- Leads air, cooling water, a dosed liquid or drawn-off culture through the lid of a bioreactor. Heights are from the lid's underside.
- Lid: 14 mm thick, with an 8.2 mm hole. Around it, in the underside, is a seat 11.9 mm across and 1.2 mm deep for an 8 × 1.5 mm O-ring.
- Above: an M8 washer and nut, together 8.4 mm high, put on from the hose end.
- Hose: silicone, 4.8 mm bore, changed without tools.
- Below: at four of the seven places an 8 mm tube is welded on, its end 10 mm down. At the other three, liquid drips out.
- Room: the next port is 22 mm away, centre to centre.
- Pressure: up to 2 bar, with water. Steam at 121 °C; culture touches the lower end.
- Seven a product, 1,050 a year.

One turned piece of 316L serves air, water, dosing and draw-off. The seal is on the vessel's side, so culture cannot creep into the hole or the thread.

- **Collar, 15 × 4 mm:** it covers the 11.9 mm seat and is drawn against the lid, which squeezes the 1.5 mm cord to 1.2 mm. Two flats, 13 mm across, hold it while the nut is turned and still cover the seat.
- **Shank, 8 mm:** it is threaded M8 up to 25 mm. Lid, washer and nut end at 22.4 mm.
- **Barb:** the 6.2 mm crest stretches the 4.8 mm hose by 29%, yet passes through the nut. At 2 bar the water pushes the hose off with only 0.2 × 30 = 6 N. The tip is 56 mm up and the thread ends at 25 mm, so 31 mm are left for the hose.
- **Weld socket, 8.1 mm wide and 2 mm deep:** it centres the tube. The wall round it is 0.95 mm, close to a thin tube's, so both edges melt together.

CAD program (OpenSCAD, mm):

```openscad
// Port nipple.

$fn = 96;

NIPPLE_D = 8;
NIPPLE_BORE = 3.5;
NIPPLE_STUB = 12;
NIPPLE_THREAD = [13, 25];
NIPPLE_H = 56;
COLLAR_D = 15;
COLLAR_T = 4;
COLLAR_FLATS = 13;
COLLAR_CHAMFER = 0.5;
WELD_SOCKET = 2;  // tubes stand in sockets to be welded
BARB_D = 6.2;  // for silicone hose of 4.8 bore
BARB_STEM = 5.4;
BARB_L = 6;
TUBE_D = 8;
eps = 0.01;

// Revolves a profile of [diameter, z] corners about z.
module turned(corners) {
    rotate_extrude()
        polygon([for (c = corners) [c[0] / 2, c[1]]]);
}

function barb(root, tip) =
    let (neck = tip - 2 * BARB_L)
    [
        [BARB_D, root], [BARB_D, neck],
        [BARB_STEM, neck], [BARB_STEM, tip - BARB_L],
        [BARB_D, tip - BARB_L], [BARB_D, tip - BARB_L + 1],
        [4.6, tip]
    ];

// Two spanner flats, facing y.
module flats(across, z, height) {
    for (side = [-1, 1])
        translate([0, side * (across + 4) / 2, z + height / 2])
            cube([2 * across, 4, height + 2 * eps], center = true);
}

stem = barb(NIPPLE_THREAD[1], NIPPLE_H);

floor_z = WELD_SOCKET - NIPPLE_STUB;
socket = TUBE_D + 0.1;
boss = TUBE_D + 2;

difference() {
    turned(concat(
        [
            [NIPPLE_BORE, floor_z], [socket, floor_z],
            [socket, -NIPPLE_STUB], [boss, -NIPPLE_STUB],
            [boss, -COLLAR_T],
            [COLLAR_D - 2 * COLLAR_CHAMFER, -COLLAR_T],
            [COLLAR_D, -COLLAR_T + COLLAR_CHAMFER],
            [COLLAR_D, 0],
            [NIPPLE_D, 0], [NIPPLE_D, NIPPLE_THREAD[1] - 0.9]
        ],
        stem,
        [[NIPPLE_BORE, NIPPLE_H]]
    ));
    flats(COLLAR_FLATS, -COLLAR_T, COLLAR_T);
}
```
